The supply terminals of a 400 V, 1,250 A isolator stay live when it is switched off, and they need an insulating roof so that nothing dropped by someone working above can fall on them. The isolator's three poles, each 100 mm wide and 95 mm deep, stand 115 mm apart, begin 78 mm behind the partition's rear face and end 5 mm below a steel rail; the terminals hang from there to 95 mm below the rail. The roof lies against the rail's underside, which begins 193 mm behind the partition and has M5 threads at 208 mm, 200 mm either side of the middle, with a rear cover at 243 mm and 713 mm of width between the partition's flanges; it is put in from the rear before the supply cables, in 200 switchboards a year.

What lies beside live terminals must neither conduct nor track, so the roof is glass-polyester laminate, 6 mm thick. With 200 a year and a flat outline, routing needs no tool of its own.

Three windows of 103 x 98 mm fit round the poles with 1.5 mm on each side. The poles themselves thus close the windows, and an M5 screw can't slip past them. The gaps are 2 mm at the partition and 4 mm at the rear cover. On the left the side sheet stops 106 mm behind the partition, and from there to the rear post 45 mm stay open between the plate and the end panel: a spanner can fall through. The nearest terminal is 210 mm away, and a longer spanner can tip against it, so here the roof misses its need. The left side sheet must run on back to the rear post, as the right one does; 4 mm then stay open beside the plate. Closed windows leave the plate in one piece, with webs of 12 mm between poles; it is brought in below the terminals and lifted over the poles.

Two screws into the rail carry it. About 10 N of plate hang 99 mm in front of the windows' rear edges, where 400 mm of width remain: 10 N x 99 mm / 2,400 mm³ = 0.4 MPa.

CAD program (CadQuery, mm):

```python
"""Supply barrier. Closes round the isolator's poles, and so roofs the supply's terminals, which stay live when it is off.
x runs from the cubicle's left side, y from the frame's front to the rear, z up from the plate's underside.
BREAKER_BACK is the partition's front face; its rear face lies at y = 336.9, and the rail's underside at z = 6."""

import cadquery as cq

WIDTH = 800
DEPTH = 580
MIDDLE = WIDTH / 2
PANEL_T = 1.52
SCREW_HOLE = 5.5
POST_W = 40
INNER_L, INNER_R = POST_W + PANEL_T, WIDTH - POST_W - PANEL_T
BREAKER_BACK = 335
POLE_PITCH = 115
POLE_XS = [MIDDLE + k * POLE_PITCH for k in (-1, 0, 1)]
BARRIER_T = 6
BARRIER_SCREWS = ((200, 545), (600, 545))
ISOLATOR_POLE, ISOLATOR_POLE_YS = (100, 170), (415, 510)


def barrier_plate(windows):
    """Screwed under a rear rail, it fills the bus room from the partition to the rear panels."""
    return (
        cq.Workplane("XY")
        .moveTo(MIDDLE, (BREAKER_BACK + DEPTH) / 2)
        .rect(INNER_R - INNER_L - 8, DEPTH - BREAKER_BACK - 8)
        .extrude(BARRIER_T)
        .cut(windows)
        .pushPoints(BARRIER_SCREWS)
        .circle(SCREW_HOLE / 2)
        .cutBlind(BARRIER_T)
    )


front, rear = ISOLATOR_POLE_YS
windows = (
    cq.Workplane("XY")
    .pushPoints([(x, (front + rear) / 2) for x in POLE_XS])
    .rect(ISOLATOR_POLE[0] + 3, rear - front + 3)
    .extrude(BARRIER_T)
    .edges("|Z")
    .fillet(2.9)
)

result = barrier_plate(windows)
```
